- Through this pin a cutter's handle block presses down the arm that shears the rod.
- Datum: front face of the handle block.
- Stack behind it: block, 16 mm, bore Ø10; spacer washer, 1.6 mm; arm, 15 mm, bore Ø10; wave washer, which must be held at 1.5 mm.
- The wave washer's friction keeps the raised handle up, so its room may not depend on the fitter's touch.
- The pin stays in the block for good. The arm turns 67° on it.
- Load: 3.8 kN at the middle of the arm.
- 10 mm is free in front and 20 mm behind the stack.
- Steam at 134 °C, oiled; 300 a year.

The wave washer's squeeze has to come from a ground length. I put a shoulder 34.1 mm behind the head, and a lock nut on the M6 tail seats a flat washer on it. Block, spacer and arm take 32.6 mm, which leaves the 1.5 mm.

The pin is Ø10.03 over 13 mm for a press fit in the block, and Ø9.96 from there back so that the arm turns freely. Bending is worst where the press fit ends, 10.6 mm from the arm's middle: 3.8 kN × 10.6 mm over 97 mm³ is about 415 MPa. Soft stainless would yield, so it is 420 hardened to 50 HRC.

It is turned, ground on both diameters and polished. The 11 mm hexagon head seats on the block's front and shows when the pin is fully home.

The part in CadQuery (millimetres):

```python
"""Arm pin. Tight in the handle block, free in the arm."""

from math import sqrt
import cadquery as cq

EDGE = 0.5
PRESS, RUN = 0.03, 0.04  # a shaft is so much over its hole, or under it
UNDERCUT_W, UNDERCUT = 1.5, 0.3  # at ground shoulders
ARM_T = 15
FORK_T = 16
PIN_AF, PIN_HEAD_T = 11, 6
PIN_D, PIN_THREAD, PIN_THREAD_L, RELIEF_D, RELIEF_W = 10, 6, 10, 4.6, 1.5  # M6 tails
WASHER_T = 1.6
WAVE_ROOM = 1.5


def corner_d(across_flats):
    return across_flats * 2 / sqrt(3)


ARM_PIN_L = FORK_T + WASHER_T + ARM_T + WAVE_ROOM


def shank(part, *steps):
    """Turns a shank down from z = 0 in steps of (diameter, length)."""
    for d, length in steps:
        part = part.faces("<Z").workplane().circle(d / 2).extrude(length)
    return part


def hex_head(across_flats, height):
    """A hexagon head on z = 0, its corners turned off at the top."""
    hexagon = cq.Workplane("XY").polygon(6, corner_d(across_flats)).extrude(height)
    return (
        cq.Workplane("XY")
        .circle(corner_d(across_flats) / 2 + EDGE)
        .extrude(height)
        .faces(">Z")
        .edges()
        .chamfer(2 * EDGE)
        .intersect(hexagon)
    )


def linkage_pin(*steps):
    """A hexagon head, a shank, and a threaded tail whose self-locking nut seats a washer on the shank's shoulder."""
    pin = shank(
        hex_head(PIN_AF, PIN_HEAD_T),
        (PIN_D - 2 * UNDERCUT, UNDERCUT_W),
        *steps,
        (RELIEF_D, RELIEF_W),
        (PIN_THREAD, PIN_THREAD_L - RELIEF_W),
    )
    return pin.faces("<Z").edges().chamfer((PIN_THREAD - RELIEF_D) / 2)


result = linkage_pin((PIN_D + PRESS, FORK_T - 2 * UNDERCUT_W), (PIN_D - RUN, ARM_PIN_L - FORK_T + UNDERCUT_W))
```
